Main outer cover of a robotic mower. x rearward and y right from mid-axle, z from the ground.
- Chassis posts at (−400, ±178, 196), (−308, ±180, 206), (−72, ±157, 242); 3.9 mm screws from below.
- It carries a separate lid by screws from below at (−375, ±112), (−200, ±101), (−12, ±80), seats at z 229, 250 and 274. The lid's underside is at z 289 over (−80, 0) and may be leaned on.
- A rear panel hangs on it at (90, ±85, 265).
- Below: a sealed box up to z 224, with a 46 mm tower at (−118, 0) to z 272. A sensor, 56 mm across, hangs from the lid at x −7 to z 267. A camera module, 92 mm wide, hangs from it at x −471 to −443, down to z 211. Cables link lid and box.
- Wheels: 220 mm across, axle at z 110, tread |y| 180–230.
- A bumper moves under its front edge, at z 132 to 146.
- Sun, rain, hose, hail. 60,000 a year.

The lid covers the middle, so this part only has to be a finished surface round the edge. Under the lid I cut two openings, 136 mm wide, for the tower, the sensor, the camera module and the cables. A 24 mm bridge remains between them.

On that bridge stands a hollow prop up to z 288.5. The lid touches it after sagging 0.5 mm. A plain bridge hardly helps against a leaning hand: it is a flat strip, 24 × 3 mm over a span of 136 mm. With its ends kept level but free to draw together, 100 N bends it 11 mm (E 2200 MPa) and stresses it to 47 MPa, about where ASA yields. Even if the sides don't give at all, so that the strip also pulls like a rope, it bends over 4 mm. So the bridge has two ribs underneath, 2 mm thick and 12 mm deep, at x −90 and −70 and out to y ±110. Over the same span, 100 N then bends it 0.3 mm with held ends and 1.1 mm with free ones, at less than 20 MPa. The sides' own give comes on top. The ribs end under the lid, so their sink marks don't show, and they stay 3 mm clear of the tower and 23 mm above the box, which leaves room for the cables. The prop also takes the mould's sprue, where nobody sees it.

The skin is 3 mm thick. Over the wheels it becomes a barrel, which stays at least 18 mm clear of the tyres and stiffens the rear. The top slopes forward by one in eight.

Six bosses stand on the chassis posts and two hold the rear panel; their holes are blind, so no screw shows. Six pads with through holes carry the lid.

All of these point along the draw, so a two-plate mould without slides is enough. ASA keeps its white in sunlight without paint.

The part in CadQuery (millimetres):

```python
"""Shell."""

import math
import cadquery as cq


def tan(degrees):
    return math.tan(math.radians(degrees))


def both(points):
    """Each place, and its twin on the other side of the mower."""
    return [(p[0], side * p[1], *p[2:]) for p in points for side in (-1, 1)]


WALL = 3
DRAFT = 1
BORE_DRAFT = 0.6
FAR = 400  # beyond everything at the sides, above and behind, for cuts
CREASE = [(-523, 0, 152), (-522, 80, 152), (-517, 140, 152), (-492, 188, 154), (-440, 217, 156), (-378, 222, 161), (-311, 223, 168), (-255, 223, 194),
          (-196, 223, 213), (-130, 222, 226), (-63, 217, 235), (0, 199, 237), (52, 174, 235), (85, 138, 229), (103, 80, 225), (106, 0, 225)]
BEVEL = [(-518, 0, 161), (-517, 78, 161), (-512, 137, 161), (-487, 184, 163), (-436, 213, 166), (-376, 218, 173), (-309, 219, 183), (-253, 218, 203),
         (-196, 217, 220), (-130, 214, 233), (-63, 207, 242), (0, 191, 246), (56, 169, 247), (104, 142, 262), (134, 85, 274), (140, 0, 275)]
SHOULDER = [(-507, 0, 176), (-506, 75, 176), (-501, 132, 176), (-477, 175, 178), (-428, 204, 184), (-371, 208, 193), (-305, 207, 203), (-250, 205, 216),
            (-196, 202, 229), (-130, 197, 241), (-63, 190, 250), (0, 177, 257), (54, 159, 263), (99, 133, 274), (130, 80, 282), (136, 0, 283)]
BACK = [(-489, 0, 190), (-488, 70, 190), (-483, 121, 190), (-461, 159, 195), (-417, 185, 205), (-364, 187, 212), (-300, 183, 222), (-247, 179, 230),
        (-196, 174, 239), (-130, 167, 249), (-63, 159, 258), (0, 148, 266), (50, 134, 273), (88, 114, 281), (115, 70, 286), (121, 0, 287)]
LEDGE = [(-462, 0, 202), (-461, 60, 202), (-458, 102, 203), (-437, 132, 210), (-402, 152, 219), (-356, 153, 226), (-294, 147, 235), (-244, 141, 242),
         (-196, 136, 249), (-130, 129, 257), (-63, 121, 266), (0, 112, 274), (44, 103, 279), (74, 89, 283), (95, 58, 287), (100, 0, 288)]
SKIN_FOOT = 85
DECK_Z, DECK_RISE = 274, 0.125  # the shell's flat top under the lid: height over the axle, and slope
FENDER_X, FENDER_Z, FENDER_END = 2, 114, 233
FENDER = [(0, 141), (100, 140.5), (150, 139), (195, 134.5), (FENDER_END, 129)]  # (y, radius)
TRIM_Y = 229
SHELL_HEM = [(-540, 147), (-439, 134), (-313, 145)]
SHELL_SWEEP = [(-313, 145), (-290, 166), (-244, 189), (-187, 206), (-54, 230)]
TAIL_SEAM = [(49, 222), (54, 253), (150, 283)]
BIG = (3.9, 2.9, 4.4, 8.4)
LID_SCREWS = both([(-375, 112), (-200, 101), (-12, 80)])
TAIL_SCREWS, TAIL_TAB = both([(90, 85)]), 265
BRIDGE_X, PROP_Z = -80, 288.5
SHELL_POSTS = both([(-400, 178, 196), (-308, 180, 206), (-72, 157, 242)])


def peg(x, y, root, tip, d, draft=DRAFT):
    """A round boss or core pin along z, d across at its tip."""
    height = abs(tip - root)
    return cq.Solid.makeCone(d / 2 + height * tan(draft), d / 2, height, cq.Vector(x, y, root), cq.Vector(0, 0, tip - root))


def group(solids):
    """Several solids on one workplane."""
    return cq.Workplane().newObject(solids)


def sewn(faces):
    return cq.Solid.makeSolid(cq.Shell.makeShell(faces))


def hull(lines, creases=()):
    """A body through closed lines that lie one above another, each given by its right half; the first and last are flat.
    It flows through the lines, but for those whose numbers are in creases."""
    along = [0]
    for k in range(len(lines[0]) - 1):
        along.append(along[-1] + sum(math.dist(line[k], line[k + 1]) for line in lines) / len(lines))
    faces, rims = [], [[], []]
    marks = [0, *creases, len(lines) - 1]
    for side in (1, -1):
        curves = [
            cq.Edge.makeSpline(
                [cq.Vector(x, side * y, z) for x, y, z in line],
                tangents=[cq.Vector(0, side, 0), cq.Vector(0, -side, 0)],
                parameters=along,
                scale=False,
            )
            for line in lines
        ]
        for a, b in zip(marks, marks[1:]):
            if b - a == 1:
                faces.append(cq.Face.makeRuledSurface(curves[a], curves[b]))
            else:
                faces += cq.Solid.makeLoft([cq.Wire.assembleEdges([c]) for c in curves[a:b + 1]]).Faces()
        rims[0].append(curves[0])
        rims[1].append(curves[-1])
    return sewn(faces + [cq.Face.makeFromWires(cq.Wire.assembleEdges(rim)) for rim in rims])


def inward(line, by):
    """A line moved toward the middle, as seen from above."""
    out = []
    for k, (x, y, *z) in enumerate(line):
        if y:
            before, here, after = (cq.Vector(*p[:2]) for p in line[k - 1:k + 2])
            way = ((here - before).normalized() + (after - here).normalized()).normalized()
        else:
            way = cq.Vector(0, -1 if k else 1)
        out.append((x + way.y * by, y - way.x * by, *z))
    return out


def inside(lines, wall):
    """The lines of a hull, one wall further in."""
    out = []
    for i, line in enumerate(lines):
        moved = []
        for k, (point, flat) in enumerate(zip(line, inward(line, 1))):
            at = cq.Vector(*point)
            level = cq.Vector(*flat) - at
            if i == 0:
                step = level
            elif i == len(lines) - 1:
                step = cq.Vector(0, 0, -1) + level * 0.3
            else:
                if point[1]:
                    run = (cq.Vector(*line[k + 1]) - cq.Vector(*line[k - 1])).normalized()
                else:
                    run = cq.Vector(0, -1 if k else 1, 0)
                slopes = [cq.Vector(*lines[j + 1][k]) - cq.Vector(*lines[j][k]) for j in (i - 1, i)]
                normals = [run.cross(slope).normalized() for slope in slopes]
                mean = (normals[0] + normals[1]).normalized()
                step = mean * (1 / max(mean.dot(normals[0]), 0.7))
            x, y, z = (at + step * wall).toTuple()
            moved.append((x, y if point[1] else 0, z - 1 if i == 0 else z))
        out.append(moved)
    return out


def one(shape):
    """The largest solid that a cut leaves."""
    return cq.Workplane(obj=max(shape.solids().vals(), key=lambda s: s.Volume()))


def boss(x, y, root, tip):
    return peg(x, y, root, tip, BIG[3], BORE_DRAFT)


def pilot(x, y, mouth, floor):
    return peg(x, y, mouth - math.copysign(0.5, floor - mouth), floor, BIG[1], BORE_DRAFT)


def deck_z(x):
    return DECK_Z + DECK_RISE * x


def flank(wall=0):
    foot = [(x, y, SKIN_FOOT) for x, y, z in inward(CREASE, -3)]
    deck = [(x, y, deck_z(x)) for x, y, z in inward(LEDGE, 22)]
    lines = [foot, CREASE, BEVEL, SHOULDER, BACK, LEDGE, deck]
    if wall:
        lines = inside(lines, wall)
        lines[-1] = [(x, y, deck_z(x) - wall) for x, y, z in lines[-1]]
    return cq.Workplane(obj=hull(lines, creases=(1, 2, 5)))


def fender(wall=0):
    """The barrel over both wheels, which also gives the tail its curve."""
    end = FENDER_END - wall
    crown = [(r - wall, min(y, end)) for y, r in FENDER]
    return (
        cq.Workplane("YZ")
        .spline([(-y, -r) for r, y in crown[:0:-1]] + [(y, -r) for r, y in crown])
        .lineTo(end, 0)
        .lineTo(-end, 0)
        .close()
        .revolve(360, (0, 0), (1, 0))
        .translate((FENDER_X, 0, FENDER_Z))
    )


def body(wall=0):
    return one(flank(wall).union(fender(wall)))


def skin():
    return one(body().cut(body(WALL)))


def shell_blank():
    side = (
        cq.Workplane("XZ", origin=(0, TRIM_Y, 0))
        .polyline(SHELL_HEM)
        .spline(SHELL_SWEEP)
        .polyline([*TAIL_SEAM, (150, FAR), (-540, FAR)], includeCurrent=True)
        .close()
        .extrude(2 * TRIM_Y)
    )
    return one(skin().intersect(side))


def pad_z(x):
    """Where a screw of the lid crosses the shell: the pad's top."""
    return round(deck_z(x) + 1.5)


def opening(x0, x1, y, low, high, radius, draft):
    """A rounded window's cutter, x0 to x1 and y to each side at its top; it widens downward."""
    grow = (high - low) * tan(draft)
    return (
        cq.Workplane("XY", origin=((x0 + x1) / 2, 0, low))
        .sketch()
        .rect(x1 - x0 + 2 * grow, 2 * (y + grow))
        .vertices()
        .fillet(radius + grow)
        .finalize()
        .extrude(high - low, taper=draft)
    )


def rib(x):
    return (
        cq.Workplane("XY", origin=(x, 0, deck_z(x) - WALL / 2))
        .rect(2.2, 220)
        .extrude(-(WALL / 2 + 12), taper=BORE_DRAFT)
    )


shell = shell_blank()

# under the lid
for x0, x1 in ((-459, BRIDGE_X - 12), (BRIDGE_X + 12, 44)):
    shell = shell.cut(opening(x0, x1, 68, 190, 300, 12, 0.5))

# it props the lid, and takes the sprue
shell = shell.union(group([peg(BRIDGE_X, 0, deck_z(BRIDGE_X) - WALL / 2, PROP_Z, 15, 2)]))
shell = shell.cut(group([peg(BRIDGE_X, 0, deck_z(BRIDGE_X) - 5, PROP_Z - WALL, 15 - 2 * WALL, 2)]))

# ribs that keep the bridge from bending under the prop
shell = shell.union(group([rib(x).val() for x in (BRIDGE_X - 10, BRIDGE_X + 10)]))

within = flank(WALL / 2)
posts = SHELL_POSTS + [(x, y, TAIL_TAB) for x, y in TAIL_SCREWS]
shell = shell.union(group([one(group([boss(x, y, z + 40, z)]).intersect(within)).val() for x, y, z in posts]))

pad = (
    cq.Workplane("XZ")
    .polyline([(0, -4.5), (7, -4.5), (8, -3), (7.5, 0), (0, 0)])
    .close()
    .revolve(360, (0, 0), (0, 1))
)
shell = shell.union(group([pad.translate((x, y, pad_z(x))).val() for x, y in LID_SCREWS]))
shell = shell.cut(group([peg(x, y, pad_z(x) - 12, pad_z(x) - 4.2, 10) for x, y in LID_SCREWS]))
shell = shell.cut(group([peg(x, y, pad_z(x) - 6, pad_z(x) + 1, BIG[2]) for x, y in LID_SCREWS]))
shell = shell.cut(group([pilot(x, y, z, z + 12) for x, y, z in SHELL_POSTS] + [pilot(x, y, TAIL_TAB, TAIL_TAB + 15) for x, y in TAIL_SCREWS]))

result = shell
```
